Each side of our AGV has a rocker, a 12 mm steel plate that carries a drive wheel and a caster. It swings 2.5 degrees each way on a fixed 25 mm axle. This part is the rocker's bearing housing and is joined to the plate.

Along the axle, measured from the vehicle's centre plane:
- the chassis wall's outer face is at 198 mm;
- the rocker plate lies from 258 to 270 mm;
- a post that carries the cover stands beyond the axle's end, from 286 mm;
- the cover begins at about 320 mm.

Two bought bronze bushes go in, one from each end: 25 mm bore, 28 mm outside, 20 mm long behind a 35 × 1.5 mm flange. They run dry.

The worst radial load is 4 kN. The wheel stands outboard of the caster, which adds a tilting moment of about 50 N m. We build 600 a year.

Tilting decides the length. At 75 mm the bushes' centres are 55 mm apart, so 50 N m adds only 0.9 kN to one of them. The worse bush then carries 2.9 kN on 25 × 20 mm, or 5.8 MPa, which is light for a dry bronze bush that only rocks.

The boss is a plain sleeve turned from S235 tube, a steel that welds readily to the rocker plate. The 38 mm outside leaves a 5 mm wall around the 28 mm bore. It also gives the 35 mm bush flanges a full face to bear on.

Welding pulls a sleeve out of round, so both bush seats are reamed in one pass after the boss is welded in. That also keeps them in line. All four rims have 0.5 mm chamfers, and the inner two lead the bushes in.

The model, in CadQuery:

```python
"""Pivot boss. z runs outward along the axle; z = 0 is the inboard end, 199.75 mm from the vehicle's centre plane."""

import cadquery as cq

LEAD_IN = 0.5
BOSS_D = 38
BOSS_BORE = 28
BOSS_LENGTH = 75


def tube(bore, outside, length):
    return cq.Workplane("XY").circle(outside / 2).circle(bore / 2).extrude(length)


# The round edges at both ends of a turned piece.
result = tube(BOSS_BORE, BOSS_D, BOSS_LENGTH).faces("<Z or >Z").edges().chamfer(LEAD_IN)
```
